Please design the hub that joins a driven wheel to its shaft; two a robot, 600 a year.

Datum: the hub's inner face, which presses on a spacer 24 mm across. The shaft is 17 mm and its seat ends 17 mm out from the datum. An M12 nut with a 24 mm washer then clamps the hub. A 5 × 5 × 12 mm key with round ends stands 2 mm out of the shaft, centred 8.5 mm from the datum. The fixed bearing housing, 48 mm across, ends 0.5 mm behind the datum; its seal bore is 35 mm.

The wheel's mounting face lies 14 mm out. It has a 40 mm centring bore, free for the first 5 mm, and four M6 bolts on a 58 mm circle that reach 9.4 mm inward from that face. The pad is 76 mm across.

Peak torque is 25 Nm, and the wheel carries 580 N in a jolt. Road spray reaches it.

The short key decides the material. At 25 Nm it pushes with 25 / 0.0085 = 2.9 kN on a side only 7 mm long and 2 mm high, which is 210 MPa. That is too close to the yield of common 6061, so I take 7075-T6.

It is turned from bar, with bore, face and pilot cut in one chucking so that the wheel runs true. The keyway is then broached right through. A 32 mm boss, 4 mm long, holds the flange 4.5 mm clear of the fixed housing. The flange is 76 mm across, like the wheel's pad, and 10 mm thick, so the bolts use 9.4 mm of thread. A 39.9 mm pilot, 4 mm long, centres the wheel.

The hub is 18 mm long, 1 mm more than the shaft's seat, so that the nut clamps the hub and not the shaft's shoulder. Anodising protects it from spray, with bore and threads masked.

The part in CadQuery (millimetres):

```python
"""Hub."""

import cadquery as cq

B6203 = (17, 40, 12, 24.4)
HUB_D = 76
HUB_BOSS = 4
HUB_FLANGE = 10
HUB_L = 18
HUB_PILOT = 40
KEY_W = 5
KEY_ROOM = 2.3
WHEEL_PCD = 58

bore, face, pilot = B6203[0] / 2, HUB_BOSS + HUB_FLANGE, HUB_PILOT / 2 - 0.05

hub = (
    cq.Workplane("XZ")
    .polyline([
        (bore + 0.5, 0), (16, 0), (16, HUB_BOSS),
        (HUB_D / 2 - 0.5, HUB_BOSS), (HUB_D / 2, HUB_BOSS + 0.5),
        (HUB_D / 2, face - 0.5), (HUB_D / 2 - 0.5, face),
        (pilot, face), (pilot, HUB_L - 0.8), (pilot - 0.8, HUB_L),
        (bore, HUB_L), (bore, 0.5),
    ])
    .close()
    .revolve(360, (0, 0), (0, 1))
)

keyway = cq.Workplane("XY").box(bore + KEY_ROOM, KEY_W, HUB_L, centered=(False, True, False))
hub = hub.cut(keyway)

wheel_holes = (
    cq.Workplane("XY", origin=(0, 0, face + 0.5))
    .polarArray(WHEEL_PCD / 2, 45, 360, 4)
    .circle(6 / 2)
    .extrude(-(HUB_FLANGE + 0.5))
)
hub = hub.cut(wheel_holes)

result = hub
```
